Design the door that closes the service opening of a wire straightener's stand, behind which a 1.1 kW gearmotor turns. From the lower left corner of the opening, which is 560 mm wide and 895 mm high in a 6.35 mm wall, two hinges stand 180 and 715 mm up, with their axis 28 mm to the left and 8 mm in front of the wall, knuckles 16 mm across and lugs 8 mm wide; a switch box begins 32 mm to the right of the opening. A 22 mm quarter-turn lock, whose tongue reaches 39 mm from its axis, holds the door's face 23.5 mm in front of the wall; the door swings 150 degrees by hand, sees oil mist and knocks, and 20 are needed each year.

A light leaf that stays flat is enough here, since only the hinges and one lock hold it. It is laser-cut from 2.28 mm S235, folded and painted, and weighs about 11 kg.

At 600 x 935 mm it laps the opening by 20 mm on every side and stays 12 mm clear of the switch box. All four edges are folded back 20 mm. These flanges stiffen the sheet, end 3.5 mm short of the wall so that the door doesn't rub, and on the left give the hinge lugs a face to be welded to. Reliefs at the corners let the folds run out, and the flanges meet there for a weld.

The 22.5 mm lock hole lies 45 mm from the right edge, which is 25 mm inside the opening. The 39 mm tongue therefore catches 14 mm of wall, and swings clear of it when turned upright.

The part in CadQuery (millimetres):

```python
"""Stand door. The origin is the lower left corner of its face: 20 to the left of the opening's corner, 20 below it and 23.5 in front of the wall, with y toward the wall."""

import cadquery as cq

SHEET = 2.28
DOOR_DEPTH = 20
LOCK_INSET = 45


def folded(plane, width, depth, length, t=SHEET):
    """Sheet folded up at both ends of its width, bent at an inside radius of one thickness."""
    r = 2 * t
    return (
        cq.Workplane(plane)
        .moveTo(0, depth)
        .lineTo(0, r)
        .tangentArcPoint((r, 0), relative=False)
        .lineTo(width - r, 0)
        .tangentArcPoint((width, r), relative=False)
        .lineTo(width, depth)
        .lineTo(width - t, depth)
        .lineTo(width - t, r)
        .tangentArcPoint((width - r, t), relative=False)
        .lineTo(r, t)
        .tangentArcPoint((t, r), relative=False)
        .lineTo(t, depth)
        .close()
        .extrude(length)
    )


def tray(w, h, depth, t=SHEET):
    """A panel from the origin along x and z, its face at y = 0, all four edges folded toward +y; the flanges meet for a corner weld."""
    gap, relief = t + 0.2, 2.5 * t
    upright = cq.Plane(origin=(0, 0, relief), xDir=(1, 0, 0), normal=(0, 0, 1))
    level = cq.Plane(origin=(relief, 0, h), xDir=(0, 0, -1), normal=(1, 0, 0))
    sides = (
        cq.Workplane("XY", origin=(0, relief, gap))
        .pushPoints([(0, 0), (w - t, 0)])
        .box(t, depth - relief, h - 2 * gap, centered=False)
    )
    ends = (
        cq.Workplane("XY", origin=(gap, relief, 0))
        .pushPoints([(0, 0, 0), (0, 0, h - t)])
        .box(w - 2 * gap, depth - relief, t, centered=False)
    )
    return (
        folded(upright, w, depth, h - 2 * relief, t)
        .union(folded(level, h, depth, w - 2 * relief, t))
        .union(sides)
        .union(ends)
    )


DEVICE_HOLE = 22.5  # 22 mm panel devices


def door_leaf(w, h, *holes):
    door = tray(w, h, DOOR_DEPTH)
    if holes:
        bores = cq.Workplane("XZ").pushPoints(holes).circle(DEVICE_HOLE / 2).extrude(-SHEET)
        door = door.cut(bores)
    return door


STAND_DOOR = (3020, 385, 600, 935)
STAND_LOCK = (STAND_DOOR[2] - LOCK_INSET, 545)

result = door_leaf(*STAND_DOOR[2:], STAND_LOCK)
```
